Left half of a collar that closes round a toy gearbox's nose and carries a horn and two pincers. 300,000 a year, assembled by hand.

Datum: output shaft, x rearward, y up, z from the seam. Nose: half width 6.4; corners (−16, 20.6), (−34.4, 18.8), (−39.2, 15), (−39.2, 1.6), (−32, −3), (−16, −3); 1.8 hole at (−33, 16.1). The wider case behind starts along (−13, 23.6), (−33.6, 12.4), (−33.6, −5.5). A 4.6 post stands out at (−22.7, 17.7). A 5.2 spindle leaves the front at y 8.5.

The 11 g horn's root lies on a line from (−16.4, 34.6), falling forward at 38°. It has bars 3.2 wide and 4.2 deep, 6 and 19.2 along, with 1.5 windows beside them, open to z 1.6.

The pincer's hub, bored 4.8, turns at (−43, 0.6) between z 9.2 and 14.6, under a headed pin with a 2.2 x 3 shank. The right half has sockets for 1.8 pins at (−22.4, 26.6) and (−43.6, −0.6).

The collar has to come off again, so it is two ABS shells that close on the nose from the sides. Each has a 1.2 mm wall and stands 0.06 mm off the nose's flank. A 1.84 mm pin enters the nose's 1.8 mm hole and stops the collar sliding forward. That 0.04 mm of interference is within moulding scatter, so the tool will need trimming.

The horn plugs on two forks. Their lugs are 1.1 mm thick and 5.6 mm long, with 0.2 mm barbs that close behind the bars. Springing 0.2 mm at 4.4 mm from the root strains a lug by 1.5 × 1.1 × 0.2 / 4.4² = 1.7%, which ABS takes.

The pincer's post is 4.6 mm thick from z 9 to 14.8, which gives the hub 0.2 mm of play at each end. Below it a 6.2 mm foot stiffens the root. The post's end has a ribbed socket for the headed pin.

The wall is cut open round the 4.6 mm post and the spindle; the spindle's opening is 5.8 mm. Two 1.8 mm pins join the halves.

The part in FreeCAD (millimetres):

```python
"""Horn collar left."""

import math
import FreeCAD as App
import Part
from FreeCAD import Vector


def polar(length, angle, start=(0, 0)):
    return start[0] + length * math.cos(math.radians(angle)), start[1] + length * math.sin(math.radians(angle))


def bearing(a, b):
    return math.degrees(math.atan2(b[1] - a[1], b[0] - a[0]))


def turned(point, angle, origin=(0, 0)):
    return polar(math.hypot(*point), bearing((0, 0), point) + angle, origin)


WALL = 1.2
DRAFT, SEAT_DRAFT, SHUT_OFF = 1, 0.7, 3.5  # the last, where steel shuts on steel
INSIDE_ROUND = WALL / 2
PLAY = 0.2  # running fits, on the diameter and at the ends
SLIP = 0.06  # sliding seats, on the diameter
CRUSH_RIB_D = 0.5
CRUSH_RIB_BITE = 0.04
SOCKET_RIB_L = 5
SOCKET_RIB_ANGLES = (30, 150, 270)
LEAD_IN = 0.3
PEG_D, PEG_L, PEG_BOSS_D = 1.8, 2.8, 4
PIVOT_PIN_D = 2.2
PIVOT_PIN_L = 3
MODULE = 0.4
WHEEL_TEETH = 40
PINION_TEETH = 10
CENTRES = MODULE * (WHEEL_TEETH + PINION_TEETH) / 2
TILT = -38  # the slope of the horn's root, and of the nose's upper front edge
LOWER_PIN = polar(CENTRES, 180)
CROWN_AT = polar(CENTRES, 122, LOWER_PIN)
CASE_HALF = 11
NOSE_HALF = 6.4
CASE_TOP, CASE_BELLY, CASE_CHEST, CASE_FRONT, NOSE_FRONT = 23.6, -10.2, -5.5, -33.6, -39.2
REAR_CORNER, REAR_LEAN, REAR_L = (10.3, -4.6), 86, 27
CASE_OUTLINE = [REAR_CORNER, polar(REAR_L, REAR_LEAN, REAR_CORNER), (10.6, CASE_TOP), (-13, CASE_TOP), (CASE_FRONT, 12.4), (CASE_FRONT, CASE_CHEST),
                (-19, CASE_CHEST), (-13.8, CASE_BELLY), (4, CASE_BELLY)]
NOSE_PEAK = (-34.4, 18.8)
NOSE_OUTLINE = [(-16, 20.6), NOSE_PEAK, polar((NOSE_PEAK[0] - NOSE_FRONT) / math.cos(math.radians(TILT)), 180 - TILT, NOSE_PEAK), (NOSE_FRONT, 1.6), (-32, -3), (-16, -3)]
JAW_POST_D = 4.6
POST_LEVEL, POST_PITCH = 17.7, 22.7  # the 4.6 mm post's height over the output shaft, and its distance ahead of it
LONG_POST = (-POST_PITCH, POST_LEVEL)
LONG_POST_D = 4.6
FORK_PLACES, LUG_T, LUG_L, LUG_HALF = (6, 19.2), 1.1, 5.6, 1.6  # two forks, each of two lugs, grip two bars in the horn's root
TAIL_BAR_W, TAIL_BAR_DEPTH, LUG_BARB, LUG_RETURN = 3.2, 4.2, 0.2, 50
NECK_AT = (-33, 16.1)
NECK_HOLE_D = 1.8
COUPLING_D = 5.2
COLLAR_INSIDE = NOSE_HALF + SLIP
COLLAR_Z, NECK_PEG_D = COLLAR_INSIDE + WALL, NECK_HOLE_D + 0.04
HORN_ROOT, HORN_LEAN = (-16.4, 34.6), 180 - TILT  # the horn's root stands on the collar's sloping top wall
PINCER_AT, PINCER_POST_END = (-43, 0.6), 14.8
COLLAR_OUTLINE = [polar(2, HORN_LEAN, HORN_ROOT), polar(30.7, HORN_LEAN, HORN_ROOT), (-40.6, 4.2), (-46.6, 4.1, 2.4), (-46.8, -3.4, 2.4), (-34, -4.4), (-26, 0), (-19.4, 16)]
COLLAR_PEGS = [(-22.4, 26.6), (-43.6, -0.6)]
PINCER_RIM = 9.2


def loop(points, rounds):
    """A closed wire through points in space, each corner rounded over its length."""
    points, count, sides = [Vector(*p) for p in points], len(points), []
    for k in range(count):
        way, first, last = points[(k + 1) % count] - points[k], rounds[k], rounds[(k + 1) % count]
        share = 1 / max(way.Length, (first + last) / 0.95)
        sides.append((points[k] + way * (first * share), points[k] + way * (1 - last * share)))
    edges = []
    for k in range(count):
        if rounds[k]:
            corner = Part.BezierCurve()
            corner.setPoles([sides[k - 1][1], points[k], sides[k][0]])
            edges.append(corner.toShape())
        edges.append(Part.LineSegment(*sides[k]).toShape())
    return Part.Wire(edges)


def inset(points, distance):
    """A polygon's points moved inward, so that each side moves by the distance."""
    area = sum(a[0] * b[1] - a[1] * b[0] for a, b in zip(points, points[1:] + points[:1]))
    moved = []
    for before, at, after in zip(points[-1:] + points[:-1], points, points[1:] + points[:1]):
        turn = (bearing(at, after) - bearing(before, at) + 180) % 360 - 180
        moved.append((*polar(math.copysign(1, area) * distance / math.cos(math.radians(turn / 2)), bearing(before, at) + turn / 2 + 90, at), *at[2:]))
    return moved


def outline(points, z):
    """A wire at height z from points (x, y) or (x, y, length of the rounding)."""
    return loop([(p[0], p[1], z) for p in points], [p[2] if len(p) > 2 else 0 for p in points])


def slab(points, z0, z1, draft=DRAFT):
    """An outline drawn from z0 to z1, narrowing by the draft."""
    narrow = inset(points, abs(z1 - z0) * math.tan(math.radians(draft)))
    return Part.makeLoft([outline(points, z0), outline(narrow, z1)], True, True)


def pillar(at, d, z0, z1, draft=DRAFT):
    """A round feature of diameter d at z0, narrowing toward z1 by the draft."""
    base, height = Vector(at[0], at[1], min(z0, z1)), abs(z1 - z0)
    if not draft:
        return Part.makeCylinder(d / 2, height, base)
    near, far = d / 2, d / 2 - height * math.tan(math.radians(draft))
    if z1 < z0:
        near, far = far, near
    return Part.makeCone(near, far, height, base)


def pin(at, d, root, tip):
    """A straight pin with a lead-in at its tip."""
    neck = tip - math.copysign(LEAD_IN, tip - root)
    return pillar(at, d, root, neck, 0).fuse(pillar(at, d, neck, tip, 30))


def socket(at, d, mouth, end, play=SLIP):
    """A drafted hole with a lead-in for a round pin of diameter d. Three straight ribs stand on its floor and bite on the pin."""
    hole = pillar(at, d + play, end, mouth, -SEAT_DRAFT).fuse(pillar(at, d + play + LEAD_IN, mouth, mouth + math.copysign(LEAD_IN, end - mouth), 45))
    tip = end + math.copysign(min(SOCKET_RIB_L, abs(end - mouth) - LEAD_IN), mouth - end)
    rib = pin(polar((d + CRUSH_RIB_D) / 2 - CRUSH_RIB_BITE, 0, at), CRUSH_RIB_D, end, tip)
    return hole.cut([rib.rotated(Vector(at[0], at[1], 0), Vector(0, 0, 1), angle) for angle in SOCKET_RIB_ANGLES])


def tapered(d, length):
    """The radius of a pin or bore of diameter d, this far along its draft."""
    return d / 2 - length * math.tan(math.radians(SEAT_DRAFT))


def pivot_post(at, d, root, end):
    """A drafted post with a lead-in at its end."""
    return pillar(at, d, root, end, SEAT_DRAFT).common(pillar(at, 2 * tapered(d, end - root) - LEAD_IN, end, root, -30))


def pivot_socket(at, end):
    return socket(at, PIVOT_PIN_D, end, end - PIVOT_PIN_L - PLAY)


def room(points, z0, z1):
    """A drafted room, whose floor at z1 runs into its walls in a round."""
    hollow = slab(points, z0, z1)
    return hollow.makeFillet(INSIDE_ROUND, [e for e in hollow.Edges if abs(e.CenterOfMass.z - z1) < 1e-4])


def pegs(places):
    """Pegs on a left half, which press into the sockets of the right."""
    return [pin(at, PEG_D, 0, -PEG_L) for at in places]


def forks(corner, lean):
    """Two forks of springy lugs on a wall that leans so from its corner. Each barb is ramped both ways and closes behind a bar, so that the horn plugs on and pulls off."""
    inner, outer = TAIL_BAR_W / 2, TAIL_BAR_W / 2 + LUG_T
    crest = TAIL_BAR_DEPTH + LUG_BARB / math.tan(math.radians(LUG_RETURN))
    points = [(-WALL / 2, inner), (TAIL_BAR_DEPTH, inner), (crest, inner - LUG_BARB), (LUG_L, inner + LUG_BARB), (LUG_L, outer), (-WALL / 2, outer)]
    return [slab([turned((x, side * y), lean - 90, polar(place, lean, corner)) for x, y in points], 0, LUG_HALF, 0) for place in FORK_PLACES for side in (-1, 1)]


def spindle_notch(x, d):
    return Part.makeCylinder(d / 2, 2 * WALL, Vector(x + WALL, CROWN_AT[1], 0), Vector(-1, 0, 0))


def case_clearance():
    """The room for the case in what closes round its nose."""
    return slab(inset(CASE_OUTLINE, -PLAY), 0, CASE_HALF, -SHUT_OFF)


def close_on_nose(half):
    """Makes room for the case, and adds the peg that is pressed into the hole in its nose."""
    half = half.cut([slab(inset(NOSE_OUTLINE, -SLIP), 0, COLLAR_INSIDE, SEAT_DRAFT), case_clearance()]).removeSplitter()
    return half.fuse(pin(NECK_AT, NECK_PEG_D, COLLAR_INSIDE, NOSE_HALF - WALL - LEAD_IN)).removeSplitter()


half = slab(COLLAR_OUTLINE, 0, COLLAR_Z)
half = half.cut(room(inset([point[:2] for point in COLLAR_OUTLINE], WALL), 0, COLLAR_INSIDE))

# the bosses are turned so that their seams lie inside the walls
bosses = [pillar(at, PEG_BOSS_D + 2 * PLAY, COLLAR_INSIDE + PLAY, 0, SEAT_DRAFT).rotated(Vector(at[0], at[1], 0), Vector(0, 0, 1), 165) for at in COLLAR_PEGS]
half = half.fuse(bosses).removeSplitter()

half = half.fuse([*forks(HORN_ROOT, HORN_LEAN), pillar(PINCER_AT, JAW_POST_D + 1.6, COLLAR_Z, PINCER_RIM - PLAY),
                  pivot_post(PINCER_AT, JAW_POST_D, PINCER_RIM - PLAY, PINCER_POST_END)]).removeSplitter()
half = half.cut([pillar(LONG_POST, LONG_POST_D + 2 * PLAY, 0, COLLAR_Z, -SHUT_OFF), spindle_notch(NOSE_FRONT - WALL, COUPLING_D + 2 * LEAD_IN),
                 pivot_socket(PINCER_AT, PINCER_POST_END)]).removeSplitter()
half = close_on_nose(half)
half = half.fuse(pegs(COLLAR_PEGS)).removeSplitter()

result = half
Part.show(result)
```
